This piece joins a drone's outer arm to its folding joint. Take x outward along the arm and z up.

The fixed half has its face at x = 26, with a conical seat 35 mm across that narrows 10 degrees a side. A slot 22 mm high runs through it from y = 4 toward the pivot, a vertical M6 bolt at x = 0, y = 29. The slot widens to 22.5 mm at the bolt, and ends at a wall at x = -7. Your piece swings 115 degrees about that bolt, toward +y, and must stop itself there against the fixed half.

The outer arm is a carbon tube, 30 mm outside and 27 inside, starting at x = 29, with 3.3 mm holes top and bottom at x = 52. A 10 mm cable runs through it.

A threaded sleeve, 42.9 mm in its smallest thread bore and starting at x = 12, pulls your piece inward with a shoulder at x = 32. From there to x = 64 its bore is 37.1 narrowing to 36.4 mm. Your piece must keep it from shaking loose.

Thrust is 120 N upward at x = 374. Outdoors, with chemical mist; 18,000 a year.

The sleeve needs something to pull on, so a flange 42 mm across and 6 mm thick stands between the joint face and the sleeve's shoulder. It passes through the sleeve's thread. The face then carries 120 N x 348 mm = 42 N m.

A cone centres the piece in its seat, but only its half away from the pivot is kept, since the other half couldn't swing in. On the pivot side a tongue, 22 mm high, reaches through the slot to the bolt. Blind holes from both sides thin its thick parts for moulding. Its heel meets the fixed half at 115 degrees.

The carbon tube sits 39 mm deep in a 30.3 mm bore, which leaves room for adhesive; two countersunk rivets lie flush under the sleeve. An O-ring groove at x = 60 gives the drag that holds the sleeve.

It is moulded in PA6-GF30, parted through the arm's axis, with slides for tube socket and joint face. The pivot hole is drilled.

The model, in CadQuery:

```python
"""Hinge tip."""

import math
import cadquery as cq

DRAFT = 0.6  # mouldings, degrees
TUBE_D, TUBE_WALL, BOND_PLAY = 30, 1.5, 0.3
PIVOT_Y, PIVOT_BORE, LUG_R, LUG_Z = 29, 6.1, 7, 23
FOLD = 115  # degrees; the heel ends the swing here
TONGUE_Y, TONGUE_Z, TONGUE_CORES = (9.5, 17.3), 11, ((3.3, 21.5), (6.5, 15.5), (11.5, 13.4), (17.3, 13.4), (23, 13.4))
JOINT_X = 26
CONE_D, CONE_L, CONE_ANGLE, CONE_PLAY = 35, 4.5, 10, 0.2  # centres the tip in the fixed half
O_RING, O_RING_X, O_RING_GROOVE = (34, 1.5), 60, 2  # its drag keeps the sleeve from shaking loose
SLEEVE_SHOULDER = 32
TIP_D, TIP_FLANGE, TIP_SEAT, TIP_END, RIVET_X = 36, 42, 29, 68, 52  # under the sleeve
RIVET_D = 3.2
RIVET_HEAD = 6.7
RIVET_SINK = 1.01


def lean(depth, angle=DRAFT):
    return depth * math.tan(math.radians(angle))


def polar(radius, angle, aside=0):
    c, s = math.cos(math.radians(angle)), math.sin(math.radians(angle))
    return radius * c - aside * s, radius * s + aside * c


def outline(corners):
    """A sketch through corners (x, y) or (x, y, radius)."""
    sketch = cq.Sketch().polygon([c[:2] for c in [*corners, corners[0]]])
    for x, y, r in [c for c in corners if len(c) > 2]:
        sketch = sketch.reset().vertices(cq.NearestToPointSelector((x, y, 0))).fillet(r)
    return sketch.reset()


def barrel(profile):
    """Revolves (x, radius) about X."""
    return cq.Workplane("XZ").placeSketch(outline(profile)).revolve(360, (0, 0, 0), (1, 0, 0))


RIVET_Z = TIP_D / 2 - 0.4

heel = [(x, PIVOT_Y + y) for x, y in (polar(LUG_R, 180 - FOLD, aside) for aside in (-6, 0))]  # meets the fixed half's wall at x = -7 at the end of the fold
(inner, outer), flange, lip = TONGUE_Y, TIP_FLANGE / 2, TUBE_D / 2 - TUBE_WALL
cone, groove = (CONE_D - CONE_PLAY) / 2, O_RING_GROOVE / 2
bore = (TUBE_D + BOND_PLAY) / 2

# only the half away from the pivot can swing in
centring = barrel([(JOINT_X - CONE_L, lip + 1), (JOINT_X - CONE_L, cone - lean(CONE_L, CONE_ANGLE), 0.6), (JOINT_X, cone), (JOINT_X, lip + 0.7)])
centring = centring.intersect(cq.Workplane("XY").box(60, 60, 60).translate((JOINT_X, -31, 0)))

tip = (
    barrel([(JOINT_X, 0), (JOINT_X, flange, 0.5), (SLEEVE_SHOULDER, flange, 0.5), (SLEEVE_SHOULDER, TIP_D / 2), (TIP_END - 1, TIP_D / 2), (TIP_END, TIP_D / 2 - 1), (TIP_END, 0)])
    .union(centring)
    .cut(barrel([(O_RING_X + x, r) for x, r in ((-groove, O_RING[0] / 2), (-groove - 0.1, flange), (groove + 0.1, flange), (groove, O_RING[0] / 2))]))
    .cut(barrel([(JOINT_X, 0), (JOINT_X, lip - 0.7), (TIP_SEAT, lip - 0.2), (TIP_SEAT, bore), (TIP_END - 0.6, bore), (TIP_END, bore + 0.6), (TIP_END, 0)]))
)

# the tongue, drafted and cored from both sides
tongue = (
    cq.Workplane("XY")
    .placeSketch(outline([(-4, PIVOT_Y - 2), (6, inner, 6), (JOINT_X + 2.5, inner), (JOINT_X + 2.5, outer), (10.5, outer, 1.5), (6, PIVOT_Y - 2), *heel]))
    .extrude(TONGUE_Z, taper=DRAFT)
)
lug = cq.Workplane("XY").center(0, PIVOT_Y).circle(LUG_R - 0.4 + lean(TONGUE_Z)).extrude(TONGUE_Z, taper=DRAFT)
tongue = tongue.union(lug)
for x, y in TONGUE_CORES:
    depth = TONGUE_Z - 2
    tongue = tongue.cut(cq.Solid.makeCone(1.3, 1.3 + lean(depth, 1), depth, cq.Vector(x, y, 2), cq.Vector(0, 0, 1)))
tongue = tongue.union(tongue.mirror("XY"))

tip = (
    tip.union(tongue)
    .cut(cq.Workplane("XY").center(0, PIVOT_Y).circle(PIVOT_BORE / 2).extrude(LUG_Z, both=True))
    .cut(cq.Workplane("XY").center(RIVET_X, 0).circle(3.3 / 2).extrude(TIP_D, both=True))
)
for side in (1, -1):
    tip = tip.cut(
        cq.Solid.makeCone(
            RIVET_D / 2,
            RIVET_HEAD - RIVET_D / 2,
            2 * RIVET_SINK,
            cq.Vector(RIVET_X, 0, side * (RIVET_Z - RIVET_SINK)),
            cq.Vector(0, 0, side),
        )
    )

result = tip
```
